This frame joins a robot's hollow 0.5 kg head to its nodding drive. The datum is the middle of the nod axis; directions follow the head shell, which leans back 17° when the robot looks level.

- Drive: flat round faces at ±21.5 mm on the axis, each with four M2.5 threads on a 16 mm circle; only one drives, with up to 3.5 N m.
- Shell: bosses end at ±42.1 mm, with M3 screws from outside, 57 mm ahead, 40 and 60 mm up.
- Rear cap: one M3 screw from behind, 8 mm behind and 40 mm up.
- Camera: 114 mm ahead, 43 mm up, M3 screws at ±13 mm; it must look level when the robot does.
- Lamp board: 132 mm ahead, 95 mm up, on two press-in standoffs at ±13.5 mm.

The frame lies behind a smoked window and mustn't show. Two a year.

Five neighbours sit on differently turned faces around one centre, so I fold the frame from a single sheet. That saves joints which could work loose under the nodding. It is 3 mm 5052-H32, cut by laser and bent to a 3 mm inside radius.

From a level web, two ears go down outside the drive's faces. Two arms go up to the shell's bosses, and a narrow tab at the rear takes the cap. The front tab leans 17° forward of the shell's own axis, so it stands upright, and the camera level, when the robot looks level. It carries the lamp board higher up.

The M3 holes are tapped in the sheet, six threads deep; nobody has to hold a nut inside the head. One ear takes the full 3.5 N m: just below its 22 mm wide root it narrows to 19.2 mm, and there that is 3,500 / 184 = 19 MPa. Black anodising keeps the frame dark behind the window.

The part in FreeCAD (millimetres):

```python
"""Head frame. One bent sheet: ears down to the neck servo, arms up to the shell, a front tab for camera and light, a rear tab for the cap.
Origin in the middle of the head shell, 65 mm ahead of the nod axis and 48 mm above it; x runs along that axis, y back, z up."""

import FreeCAD as App
import Part
from FreeCAD import Vector
from math import cos, radians, sin, tan

CLEAR = {2.5: 2.9, 3: 3.4, 4: 4.5, 5: 5.5, 6: 6.6, 8: 9}  # ISO 273, medium
CLINCH_HOLE = 4.2
BRACKET_T = 3  # the sheet
SMALL = {"flange": 30, "proud": 3, "circle": 16}
HORN_RISE = 3.5
HEAD_PIVOT, HEAD_LEAN = (65, -48), 17  # the nod axis: back, up; when the head looks level, its camera is level and the shell leans back so far
EAR_AT = (8, 15)
HEAD_DECK_Z, HEAD_FRAME_HALF, HEAD_FRONT_Y, HEAD_REAR_Y, CAMERA_UP, BROW_UP = -25, 42, -43, 73, 21, 76  # camera and light: up the front tab
LIGHT_BOARD = (36, 30, [(-13.5, 0), (13.5, 0)])


def rounded(corners):
    """A face from corners (u, v, radius); without a radius the corner stays sharp."""
    corners = [(*c, 0)[:3] for c in corners]
    points, marks, edges = [Vector(c[0], c[1], 0) for c in corners], [], []
    for k, (p, corner) in enumerate(zip(points, corners)):
        r = corner[2]
        if not r:
            marks.append((p, p, p))
            continue
        a = (points[k - 1] - p).normalize()
        b = (points[(k + 1) % len(points)] - p).normalize()
        half = a.getAngle(b) / 2
        middle = p + (a + b).normalize() * (r / sin(half) - r)
        marks.append((p + a * (r / tan(half)), middle, p + b * (r / tan(half))))
    for corner, (start, middle, end), following in zip(corners, marks, marks[1:] + marks[:1]):
        if corner[2]:
            edges.append(Part.Arc(start, middle, end).toShape())
        if (following[0] - end).Length > 1e-6:
            edges.append(Part.makeLine(end, following[0]))
    return Part.Face(Part.Wire(edges))


def both_halves(half):
    """A closed list of corners from its +u half."""
    return [*half, *((-c[0], *c[1:]) for c in half[::-1] if c[0])]


def through(face, place, start=-400, end=400):
    """The prism of a face that is laid on a plane."""
    prism = face.translated(Vector(0, 0, start)).extrude(Vector(0, 0, end - start))
    return prism.transformed(place.toMatrix())


def drill(d, place, points, start, end):
    """The cylinders of holes at points (u, v) of a place, from start to end along its z."""
    return [Part.makeCylinder(d / 2, end - start, Vector(u, v, start)).transformed(place.toMatrix()) for u, v in points]


def oblong(u0, u1, v0, v1, r=0):
    return rounded([(u0, v0, r), (u1, v0, r), (u1, v1, r), (u0, v1, r)])


def circle_of(d, count=4, start=45):
    return [(d / 2 * cos(radians(start + 360 * k / count)), d / 2 * sin(radians(start + 360 * k / count))) for k in range(count)]


def beside(points, by):
    """The line that runs at a distance to the left of a line through points."""
    points = [Vector(p[0], p[1], 0) for p in points]
    lefts = [Vector(a.y - b.y, b.x - a.x, 0).normalize() for a, b in zip(points, points[1:])]
    moved = [p + (m + n) * (by / (1 + m.dot(n))) for p, m, n in zip(points, lefts[:1] + lefts, lefts + lefts[-1:])]
    return [(p.x, p.y) for p in moved]


def strip(points, t, r):
    """The section of bent sheet that lies to the left of a line through points, with inside radius r. The line turns left at each bend."""
    bends = len(points) - 2
    near, far = [0, *[r + t] * bends, 0], [0, *[r] * bends, 0]
    return rounded([(*p, k) for p, k in zip(points, near)] + [(*p, k) for p, k in zip(beside(points, t), far)][::-1])


def horn_top(servo):
    return servo["flange"] / 2 + servo["proud"] + HORN_RISE


FLAT = App.Placement()
ALONG_X = App.Placement(Vector(0, 0, 0), App.Rotation(Vector(1, 1, 1), 120))  # z of the piece to +x
ALONG_Y = App.Placement(Vector(0, 0, 0), App.Rotation(Vector(1, 0, 0), 90))  # z of the piece to -y
NOD_HORN = App.Placement(Vector(0, *HEAD_PIVOT), ALONG_X.Rotation)
FRONT_TAB = App.Placement(Vector(0, HEAD_FRONT_Y, HEAD_DECK_Z), App.Rotation(Vector(1, 0, 0), 90 + HEAD_LEAN))  # on its face: y up, z out

t, z, ear, arm = BRACKET_T, HEAD_DECK_Z, horn_top(SMALL) + BRACKET_T, HEAD_FRAME_HALF
(py, pz), ey, root = HEAD_PIVOT, EAR_AT[0], HEAD_PIVOT[0] - 11


def tab(up):
    """The point (y, z) so far up the face of the front tab."""
    p = FRONT_TAB.multVec(Vector(0, up, 0))
    return p.y, p.z


deck = through(rounded(both_halves([(20, HEAD_FRONT_Y + 2 * t), (20, -30), (arm - 2 * t, ey - 14), (arm - 2 * t, ey + 14), (ear - 2 * t, root - 14), (ear - 2 * t, root + 12), (9, HEAD_REAR_Y - 2 * t)])), FLAT, z, z + t)

ears = through(strip([(ear, pz - 20), (ear, z + t), (-ear, z + t), (-ear, pz - 20)], t, t), ALONG_Y)
ear_side = [(py - 11.5, pz - 11.5, 8), (py + 11.5, pz - 11.5, 11), (py + 11.5, pz + 9, 8), (root + 11, z - 4), (root + 11, 0), (root - 11, 0), (root - 11, z - 4), (py - 11.5, pz, 8)]
ears = ears.common(through(rounded(ear_side), ALONG_X))

arms = through(strip([(-arm, 30), (-arm, z), (arm, z), (arm, 30)], t, t), ALONG_Y)
arms = arms.common(through(oblong(ey - 11, ey + 11, z - 10, 22, 6), ALONG_X))

front = through(strip([tab(BROW_UP + 20), tab(0), (-32, z)], t, t), ALONG_X)
front = front.common(through(oblong(-20, 20, -20, BROW_UP + 9, 6), FRONT_TAB))

rear = through(strip([(root, z), (HEAD_REAR_Y, z), (HEAD_REAR_Y, 10)], t, t), ALONG_X)
rear = rear.common(through(oblong(-9, 9, z - 10, 0, 5), ALONG_Y))

frame = deck.multiFuse([ears, arms, front, rear]).removeSplitter()

cuts = drill(16, FLAT, [(0, -14)], z - 1, z + t + 1)
cuts.append(through(oblong(-9, 9, CAMERA_UP + 16, BROW_UP - 20, 5), FRONT_TAB, -10, 10))
cuts += drill(8, FRONT_TAB, [(0, CAMERA_UP)], -t - 1, 1)
cuts += drill(CLEAR[2.5], NOD_HORN, circle_of(SMALL["circle"]), -ear - 1, ear + 1)
# tapped M3: head shell, rear cap, camera
cuts += drill(3, ALONG_X, [(ey, -8), (ey, 12)], -arm - 1, arm + 1)
cuts += drill(3, ALONG_Y, [(0, -8)], -HEAD_REAR_Y - 1, -HEAD_REAR_Y + t + 1)
cuts += drill(3, FRONT_TAB, [(-13, CAMERA_UP), (13, CAMERA_UP)], -t - 1, 1)
cuts += drill(CLINCH_HOLE, FRONT_TAB, [(u, BROW_UP + v) for u, v in LIGHT_BOARD[2]], -t - 1, 1)

result = frame.cut(cuts).removeSplitter()
Part.show(result)
```
